Where each arm of a spray drone enters the body, we need a seal between tube and wall. The tube is a 35 mm square with 8 mm corners and is clamped rigidly inside, so the seal carries no load. It passes through a round 47 mm hole in a 2.5 mm wall.

Take the wall's outer face on the tube's axis as datum. Inside, the tube's clamp begins 3.5 mm behind it. Outside, the tube has drain holes centred 28.5 mm out, which must stay open. The wall leans by 1 degree.

The aircraft is hosed down daily and sees pesticide and sun. The tube is pushed through the seal at assembly. 12,000 a year.

A square tube in a round hole calls for a seal that changes shape along its length. EPDM stands water, sun and most spray mixes, and compression moulding suits a thick, simple ring.

The round plug is 47.6 mm across, 0.3 mm tight all round in the hole, with a lead-in at its end. It seals on the bore, so the leaning wall face doesn't matter. It is 3 mm long, lead-in included. The tube drags the collar inward as it is pushed through, until the shoulder stops on the wall with at least 0.5 mm left to the clamp. A 4.5 mm plug would strike the clamp with the shoulder still 1 mm off the wall. On the side where the wall leans away from the shoulder, the plug's full width still bears on about 1.3 mm of the bore.

The grip on the tube sits outside the wall: a 34 mm square opening, 0.5 mm tight on each side. Only the last 6 mm grip. The rest is hollowed to a round of about 43 mm, which just clears the tube's corners, so the tube pushes through without dragging over the full length. Only in the plug, which the hole squeezes in by 0.3 mm, do the corners rub, by about 0.1 mm. The outside is 54 mm across and 16 mm long, with 48 fine ribs.

The part in CadQuery (millimetres):

```python
"""Root collar. A ribbed rubber collar along z that seals the tube into the body's port.
z points outward from the collar's shoulder, which stops on the wall's outer face."""

from math import radians, tan
import cadquery as cq

DRAFT = 1
PORT_D = 47
INNER = 35
INNER_CORNER = 8
COLLAR_D, COLLAR_X, COLLAR_RIBS = 54, (168, 184), 48


def spun(outline):
    """An outline of (radius, length) revolved about Z."""
    return cq.Workplane("XZ").polyline(outline).close().revolve(360, (0, 0, 0), (0, 1, 0))


def post(d, z0, z1, draft=DRAFT):
    """A round boss or pin, d across at z0, that narrows toward z1."""
    return spun([(0, z0), (d / 2, z0), (d / 2 - abs(z1 - z0) * tan(radians(draft)), z1), (0, z1)])


def collar_hollow():
    return post(PORT_D - 3.6, -5, 10)


length = COLLAR_X[1] - COLLAR_X[0]
collar = spun([(0, -3), (PORT_D / 2 - 0.5, -3), (PORT_D / 2 + 0.3, -2.2), (PORT_D / 2 + 0.3, 0),  # the plug ends short of the tube's clamp
               (COLLAR_D / 2, 0), (COLLAR_D / 2, length), (0, length)])
grooves = (
    cq.Workplane("XY", origin=(0, 0, 1.5))
    .polarArray(COLLAR_D / 2 + 0.3, 0, 360, COLLAR_RIBS)
    .circle(0.9)
    .extrude(length)
)
bore = (
    cq.Workplane("XY")
    .rect(INNER - 1, INNER - 1)
    .extrude(length, both=True)
    .edges("|Z")
    .fillet(INNER_CORNER - 0.5)
)

result = collar.cut(grooves).cut(bore).cut(collar_hollow())
```
